This block leads hot-melt glue at 190 °C and up to 40 bar from a filter through a gear pump to a needle valve and nozzle. Positions are (x right, y back) from the valve's axis, with depths from the top face. On top: the valve, M20x1.5 with a 16 mm stem reaching 138 mm down, and the pump, on four M6 screws in a 66 mm square about (-70, 14), with its inlet at (-56, 22) and outlet at (-56, 0). At the right, x = 26, the filter's port lies at y = 22, 30 mm deep, and its two M8 screws at y = -16, 52 mm deep, and y = 26, 100 mm deep. The nozzle goes on below, at 155 mm, with two M5 screws at (-10, -15) and (10, 15). At the back, y = 54.5, are two M8 mounting screws at x = 0, one 35 and one 80 mm deep, and an M16x1.5 relief valve with a 10 mm nose, 48 mm long, which spills from outlet to inlet. Two 16 x 80 mm heaters and an M8 sensor go in too. 400 a year.

All passages are straight drillings, so the block is milled from 6061-T6 and drilled from four sides. Aluminium spreads the heat of two cartridges evenly. It softens in time at 190 °C, but 40 bar in small bores asks little of it.

Two parallel 10 mm passages run in from the right, 30 mm deep and 22 mm apart, with 12 mm of metal between them. One leads from the filter to the pump's inlet. The other joins the pump's outlet to the valve, and a screw plug closes its mouth. The relief valve's bore crosses both, so its nose meets the outlet side and it spills into the inlet side without any pipe.

The valve's bore goes down 139 mm, which seats the needle in hot metal just above the nozzle. One heater enters from above at the left, the other from below beside the valve.

The block measures 172 x 155 x 86 mm. A 100 mm radius takes off the lower left corner, where no passage runs.

The model, in CadQuery:

```python
"""Manifold.

x is right, y back and z up. The origin is the middle of the robot's tool flange: the valve's axis is at (20, -70), and the top face at z = -590.
"""

import math
import cadquery as cq


def grid(u, v, centre=(0, 0)):
    return [(centre[0] + a * u / 2, centre[1] + b * v / 2) for a, b in ((1, 1), (-1, 1), (-1, -1), (1, -1))]


PITCH = {3: 0.5, 4: 0.7, 5: 0.8, 6: 1, 8: 1.25, 10: 1.5, 12: 1.75, 16: 2, 24: 3}
SPINE_T = 19.05
PUMP_AT = (-50, -56)
MANIFOLD_Z = (-590, -745)
HEAD_FRONT = -102
MANIFOLD_SCREWS = [(20, -625), (20, -670)]
INSULATOR = (8.4, 30, 6)  # washer: bore, outside, thickness; two of them keep the hot manifold off the plate that it is screwed to (the spine)
PUMP_SCREWS = grid(66, 66, PUMP_AT)
MANIFOLD_X, NOZZLE_AT, FILTER_SCREWS = (-126, 46), (20, -70), [(-86, -642), (-44, -690)]
GLUE_WAY, CROSS_WAY, WAYS_Z, PORT_SEAL = 8, 10, -620, (11, 2, 1.5)  # O-ring: bore, cord, depth of its seat
PUMP_INLET, PUMP_OUTLET = (-36, -48), (-36, NOZZLE_AT[1])  # both lie within the pump's screws
FILTER_PORT, PLUGGED_PORT, RELIEF_AT = (PUMP_INLET[1], WAYS_Z), (PUMP_OUTLET[1], WAYS_Z), (-56, WAYS_Z)
VALVE_THREAD = (20, 13)
VALVE_STEM = (16, 138)
PORT_PITCH = 1.5
RELIEF_THREAD, RELIEF_NOSE, WAY_PLUG = (16, 12), (10, 48), (12, 8)  # diameter, length
HEATER = (16, 80)
HEATER_AT = (-106, -56)
HEATER_SCREW = (-106, -76)
SENSOR_AT = (-108, -36)
LOWER_HEATER_AT = (-8, -34)
NOZZLE_HOLES = [(-10, -15), (10, 15)]


def belt(workplane, outline):
    """A belt around circles (u, v, radius), drawn on a workplane."""
    runs = []
    for (u0, v0, r0), (u1, v1, r1) in zip(outline, outline[1:] + outline[:1]):
        a, b = cq.Vector(u0, v0), cq.Vector(u1, v1)
        along, lean = (b - a).normalized(), (r0 - r1) / (b - a).Length
        out = along * lean + cq.Vector(along.y, -along.x) * math.sqrt(1 - lean ** 2)
        runs.append((a + out * r0, b + out * r1))
    drawn = workplane.moveTo(runs[0][0].x, runs[0][0].y)
    for (_, b), (c, _) in zip(runs, runs[1:] + runs[:1]):
        drawn = drawn.lineTo(b.x, b.y).tangentArcPoint((c.x, c.y), relative=False)
    return drawn.close()


def drilled(face, points, d, depth, drill=None, point=140):
    """Drilled holes. drill: (diameter, depth) of the hole under a thread or a reamed bore."""
    workplane, inward = face
    drill_d, drill_depth = drill or (d, depth)
    profile = [(0, drill_depth + drill_d / 2 * math.tan(math.radians(90 - point / 2))), (drill_d / 2, drill_depth)]
    if drill:
        profile += [(drill_d / 2, depth), (d / 2, depth)]
    profile += [(d / 2, 0), (0, 0)]
    tool = (
        cq.Workplane("XZ")
        .polyline([(r, inward * level) for r, level in profile])
        .close()
        .revolve(360, (0, 0, 0), (0, 1, 0))
        .val()
    )
    return workplane.pushPoints(points).eachpoint(lambda place: tool.moved(place), True)


def tapped(face, points, d, depth, fine=0):
    pitch = fine or PITCH[d]
    return drilled(face, points, d, depth, (round(d - pitch + 0.01, 1), math.ceil(depth + 2 * pitch)))


def reamed(face, points, d, depth, beyond=2):
    return drilled(face, points, d, depth, (d - (0.2 if d <= 13 else 0.5), depth + beyond))


def spotfaced(face, points, d, depth):
    """Flat round seats, here for O-rings."""
    workplane, inward = face
    return workplane.pushPoints(points).circle(d / 2).extrude(inward * depth)


def shifted(points, by):
    return [(u + by[0], v + by[1]) for u, v in points]


SPINE_FRONT = -SPINE_T / 2
MANIFOLD_BACK = SPINE_FRONT - INSULATOR[2]
MANIFOLD = [(MANIFOLD_X[1] - 6, MANIFOLD_Z[0] - 6, 6), (MANIFOLD_X[0] + 6, MANIFOLD_Z[0] - 6, 6), (MANIFOLD_X[0] + 104, MANIFOLD_Z[1] + 100, 100), (MANIFOLD_X[1] - 6, MANIFOLD_Z[1] + 6, 6)]
HEATER_LUG = (0, HEATER_SCREW[1] - HEATER_AT[1])
SEAL_SEAT = (PORT_SEAL[0] + 2 * PORT_SEAL[1], PORT_SEAL[2])

# each face's workplane, and the way into the metal along its normal
BACK = (cq.Workplane("XZ", origin=(0, MANIFOLD_BACK, 0)), 1)
RIGHT = (cq.Workplane("YZ", origin=(MANIFOLD_X[1], 0, 0)), -1)
TOP = (cq.Workplane("XY", origin=(0, 0, MANIFOLD_Z[0])), -1)
BOTTOM = (cq.Workplane("XY", origin=(0, 0, MANIFOLD_Z[1])), 1)

manifold = belt(BACK[0], MANIFOLD).extrude(MANIFOLD_BACK - HEAD_FRONT)

# spine, pump and valve
manifold = (
    manifold
    .cut(tapped(BACK, MANIFOLD_SCREWS, 8, 19))
    .cut(tapped(TOP, PUMP_SCREWS, 6, 14))
    .cut(tapped(TOP, [NOZZLE_AT], VALVE_THREAD[0], VALVE_THREAD[1] + 3, fine=PORT_PITCH))
    .cut(reamed(TOP, [NOZZLE_AT], VALVE_STEM[0], VALVE_STEM[1] + 1))
    .cut(drilled(TOP, [PUMP_INLET, PUMP_OUTLET], GLUE_WAY, MANIFOLD_Z[0] - WAYS_Z))
)

# filter's passage, and the valve's with its plug
manifold = (
    manifold
    .cut(drilled(RIGHT, [FILTER_PORT], CROSS_WAY, MANIFOLD_X[1] - RELIEF_AT[0]))
    .cut(tapped(RIGHT, [PLUGGED_PORT], WAY_PLUG[0], WAY_PLUG[1] + 4, fine=PORT_PITCH))
    .cut(drilled(RIGHT, [PLUGGED_PORT], CROSS_WAY, MANIFOLD_X[1] - RELIEF_AT[0] + 6))
    .cut(tapped(RIGHT, FILTER_SCREWS, 8, 14))
)

# the relief valve's nose ends 1.5 short of the valve's passage, in a bore that opens into it, and it spills into the filter's
manifold = (
    manifold
    .cut(tapped(BACK, [RELIEF_AT], RELIEF_THREAD[0], RELIEF_THREAD[1] + 3, fine=PORT_PITCH))
    .cut(drilled(BACK, [RELIEF_AT], 14, 39))
    .cut(reamed(BACK, [RELIEF_AT], RELIEF_NOSE[0], RELIEF_NOSE[1] + 4))
)

# nozzle, and the seats of the ports' seals
manifold = (
    manifold
    .cut(tapped(BOTTOM, shifted(NOZZLE_HOLES, NOZZLE_AT), 5, 14))
    .cut(drilled(BOTTOM, [NOZZLE_AT], 5, 15))
    .cut(spotfaced(RIGHT, [FILTER_PORT], *SEAL_SEAT))
    .cut(spotfaced(TOP, [PUMP_INLET, PUMP_OUTLET], *SEAL_SEAT))
    .cut(spotfaced(BOTTOM, [NOZZLE_AT], *SEAL_SEAT))
)

# heaters and sensor
for face, point in ((TOP, HEATER_AT), (BOTTOM, LOWER_HEATER_AT)):
    manifold = (
        manifold
        .cut(reamed(face, [point], HEATER[0], HEATER[1] + 1))
        .cut(tapped(face, shifted([point], HEATER_LUG), 5, 11))
    )
manifold = manifold.cut(tapped(TOP, [SENSOR_AT], 8, 15))

result = manifold
```
